We need the rear half of a toy robot's pelvis. Measure from the hip axis: back, up, and sideways from the middle. The front half meets it in the plane of that axis, 48 mm wide at the hips and 80 to 84 at the belt. One 2.6 mm screw enters from behind, 34 up, and meets the front half's boss 24 mm ahead of the axis.

Two hip levers turn in the side walls on 13.4 mm journals. A 5 mm steel pin crosses 18 back, level with the axis; it is already in the chassis when this half slides on from behind. The legs strike it at full stride, with up to 380 N up or down, just outside the walls, 25 to 32 from the middle. The chassis also ends in a 6 mm peg, 14 up, its tip 24 back.

The torso's floor, 1.9 mm thick from 39.5 up, closes round a neck 54 wide and 13 deep, through which wires pass, and must carry the legs when the robot is lifted. 100,000 a year.

The chassis is complete when this half arrives, so every opening must be open toward the front. The journals are half bores of 13.6 mm. The cross pin enters slots that run from the joint plane to just behind it, and taper from 5.5 mm high to 5.1 at the pin.

The stop load decides the side walls. At full stride one leg presses the pin up and the other presses it down, each about 28 mm from the middle, and the walls bear it at about 21, so each wall takes up to 380 x 28 / 21 = 507 N. On a 1.9 mm wall alone that would press with 507 / (5 x 1.9) = 53 MPa, more than the 40 or so that ABS can stand. Ribs inside each wall widen the seat to about 4 mm above the pin and 3 below it, where the wall slopes inward, and bring the pressure down to 507 / (5 x 3) = 34 MPa at most.

The half is moulded in ABS with 1.9 mm walls. A socket of 6.15 mm takes the chassis peg. The screw's pillar reaches 24 mm across the joint, and its skirt centres the boss that it meets. Above the torso's floor a flange stands 3 mm out from the neck, so the legs hang on a ledge when the robot is picked up. The neck is open at the top for wires.

The model, in FreeCAD:

```python
"""Pelvis back. The joint plane is Z = 0 and Z points forward; X is sideways from the middle, and Y is the height above the ground, with the hip axis at Y = 174.
HIP[0] and FRAME_ENDS count backward from the robot's middle, which lies 4 ahead of the axis."""

import math
import FreeCAD as App
import Part
from FreeCAD import Vector

WALL = 1.9
DRAFT = 1.5
PIN_DRAFT = 0.6  # bosses, ribs and wells
PLAY = 0.2  # between moulded pieces that move
BOSS, WELL, SEAT = 5.5, 5.4, 2.0
LEAD_IN = 0.6  # of bores that are met blind
HIP = (4, 174)
LINK_OFFSET = 18  # of the cross pin behind the hip axis
LINK_PIN = 5
HIP_JOURNAL = 13.4
BELT_Z, WAIST_Z = 203, 213.5
WAIST = (27, 13)  # the neck that the torso grips: half width, and depth to the back
PELVIS_SCREWS = [((0, 208.1), 24)]
FRAME_PEG_Z = 188
FRAME_ENDS = (-30.5, 28)
FRAME_PEG = 3
FRAME_PEG_D = 6
PELVIS = [(165, (22, 0), (21.3, 18), (14, 24), (0, 25)), (176, (24, 0), (23.2, 23), (16, 28), (0, 29)), (209, (24.5, 0), (23.7, 24), (18, 28.5), (0, 29.5))]
BELT = [(BELT_Z, (40, 0), (39.3, 18), (37.5, 27), (30, 31), (0, 31.5)), (WAIST_Z - PLAY, (42, 0), (41.3, 18), (39.5, 28), (31, 32), (0, 32.5))]


def tan(degrees):
    return math.tan(math.radians(degrees))


def both(points):
    """An outline that is symmetric about Y, from its right half."""
    return [*points, *((-x, y) for x, y in reversed(points) if x)]


def moved_in(net, i, j, inset):
    """Point j of row i, moved so that all facets round it move inward by inset."""
    normals = [(net[a + 1][b + 1] - net[a][b]).cross(net[a + 1][b] - net[a][b + 1]).normalize()
               for a in (i - 1, i) for b in (j - 1, j) if 0 <= a < len(net) - 1 and 0 <= b < len(net[0]) - 1]
    free_y, free_z = 0 < i < len(net) - 1, 0 < j < len(net[0]) - 1
    move = Vector(0, inset * ((i == 0) - (i == len(net) - 1)), 0)
    for _ in range(12):
        pull = Vector()
        for n in normals:
            pull = pull + n * ((-inset - n.dot(move)) / len(normals))
        move = move + Vector(pull.x, pull.y * free_y, pull.z * free_z)
    return net[i][j] + move


def section(corners, blend):
    """A half section through its corners, each blended over that length."""
    poles = [corners[0]]
    for before, corner, after in zip(corners, corners[1:], corners[2:]):
        ends = [corner + (p - corner) * min(blend / (p - corner).Length, 0.36) for p in (before, after)]
        poles += [ends[0], corner, ends[1]]
    poles.append(corners[-1])
    spans = len(poles) - 2
    curve = Part.BSplineCurve()
    curve.buildFromPolesMultsKnots(poles, [3] + [1] * (spans - 1) + [3], [float(k) for k in range(spans + 1)], False, 2)
    return curve.toShape()


def skin(rows, inset, blend, past=1.0):
    """Half a body, ruled along Y from row to row. It reaches past the parting face, and its ends have draft."""
    net = [[Vector(x, y, z) for x, z in both(points)[::-1]] for y, *points in rows]
    net = [[moved_in(net, i, j, inset) for j in range(len(row))] for i, row in enumerate(net)]
    middle, half, level = (rows[-1][0] + rows[0][0]) / 2, (rows[-1][0] - rows[0][0]) / 2, -(past + inset / 4)

    sections = []
    for row in net:
        ends = [row[a] + (row[b] - row[a]) * (level / row[b].z) for a, b in ((0, 1), (-1, -2))]
        sections.append([Vector(p.x, p.y - (p.y - middle) / half * p.z * tan(DRAFT), -p.z) for p in (ends[0], *row[1:-1], ends[1])])

    curves = [section(corners, blend) for corners in sections]
    flanks = [Part.makeRuledSurface(a, b) for a, b in zip(curves, curves[1:])]
    caps = [Part.Face(Part.Wire([curves[k], Part.makeLine(sections[k][-1], sections[k][0])])) for k in (0, -1)]
    rim = [s[0] for s in sections] + [s[-1] for s in reversed(sections)]
    floor = Part.Face(Part.makePolygon(rim + rim[:1]))
    shell = Part.makeShell([*flanks, floor, *caps])
    shell.sewShape()
    return Part.makeSolid(shell)


def box(x0, x1, y0, y1, z0, z1, draft, grow=0.0):
    """A block from z0 to z1, grown all round; it narrows on the way by the draft."""
    def rectangle(z, g):
        return Part.makePolygon([Vector(x0 - g, y0 - g, z), Vector(x1 + g, y0 - g, z), Vector(x1 + g, y1 + g, z), Vector(x0 - g, y1 + g, z), Vector(x0 - g, y0 - g, z)])

    return Part.makeLoft([rectangle(z0, grow), rectangle(z1, grow - abs(z1 - z0) * tan(draft))], True, True)


def turned(profile, at):
    """A profile of (radius, depth behind the parting face) revolved about an axis through at."""
    points = [Vector(at[0] + 0.6 * r, at[1] + 0.8 * r, -h) for r, h in profile]
    return Part.Face(Part.makePolygon(points + points[:1])).revolve(Vector(at[0], at[1], 0), Vector(0, 0, -1), 360)


def boss(at, tip, bore, d, seat, ledge=0.25, lead=0.25):
    """A tube that stands on the shell's inside and ends at tip, with a lead-in. The seat is straight and ends on a ledge; the rest has draft."""
    r, lean = bore / 2, 60 * tan(PIN_DRAFT)
    deep = [(r - ledge - lean, tip + 60), (r - ledge, tip + seat), (r, tip + seat)]
    return turned([(r + lead, tip), (d / 2 - 0.2, tip), (d / 2, tip + 0.2), (d / 2 + lean, tip + 60), *deep, (r, tip + lead)], at)


def pillar(at, tip):
    """The body of a screw well. It meets a boss at tip, and its skirt centres that boss."""
    r = WELL / 2 + 1.4
    return turned([(1.4, tip), (BOSS / 2 + 0.08, tip), (BOSS / 2 + 0.25, tip - 1.2), (r, tip - 1.2), (r + 80 * tan(PIN_DRAFT), tip + 80), (0, tip + 80), (0, tip + SEAT + 1), (1.4, tip + SEAT + 1)], at)


def rib(x0, x1, y0, y1, tip):
    return box(x0, x1, y0, y1, -tip, -(tip + 60), -PIN_DRAFT)


def well(at, meet):
    high = 85 - SEAT
    return Part.makeCone(WELL / 2, WELL / 2 + high * tan(PIN_DRAFT), high, Vector(at[0], at[1], meet - SEAT), Vector(0, 0, -1))


def pelvis_form(inset=0.0):
    half, deep = WAIST
    neck = box(-half, half, BELT_Z + 4, WAIST_Z + 4, 2.2 + inset / 4, -(deep - inset), DRAFT, -inset)
    return skin(PELVIS, inset, 4).multiFuse([skin(BELT, inset, 6, 1.6), neck])


half, deep = WAIST
beyond = Part.makeBox(1000, 1000, 200, Vector(-500, -500, 0))  # all that lies on the other side of the parting face

socket = boss((0, FRAME_PEG_Z), FRAME_ENDS[1] - HIP[0] - FRAME_PEG + 0.1, FRAME_PEG_D + 0.15, FRAME_PEG_D + 3.6, FRAME_PEG, lead=LEAD_IN)
ties = [rib(x0, x1, HIP[1] - 4.6, HIP[1] + 4.6, 13) for x0, x1 in ((19.4, 26), (-26, -19.4))]  # they bear the cross pin
inside = [*(pillar(p, -meet) for p, meet in PELVIS_SCREWS), socket, *ties]

# The half shell, and all that stands inside it, rooted halfway into the wall
pelvis = pelvis_form().fuse(box(-half - 3, half + 3, WAIST_Z + WALL + PLAY, WAIST_Z + 4.6, 1, -(deep + 3), DRAFT))
pelvis = pelvis.cut(beyond).cut(pelvis_form(WALL))
within = pelvis_form(WALL / 2).fuse(beyond)
pelvis = pelvis.multiFuse([f.common(within) for f in inside])

# The open waist, the journals of the hip levers and the slots for the cross pin
notches = [
    box(-half + 2.6, half - 2.6, WAIST_Z + 0.5, 230, 1, -(deep - 2.6), DRAFT),
    Part.makeCylinder((HIP_JOURNAL + PLAY) / 2, 60, Vector(-30, HIP[1], 0), Vector(1, 0, 0)),
    box(-30, 30, HIP[1] - LINK_PIN / 2 - 0.27, HIP[1] + LINK_PIN / 2 + 0.27, 1, -LINK_OFFSET - LINK_PIN / 2 - 0.1, PIN_DRAFT),
]
for notch in notches:
    pelvis = pelvis.cut(notch)
for p, meet in PELVIS_SCREWS:
    pelvis = pelvis.cut(well(p, meet))

result = pelvis.removeSplitter()
Part.show(result)
```
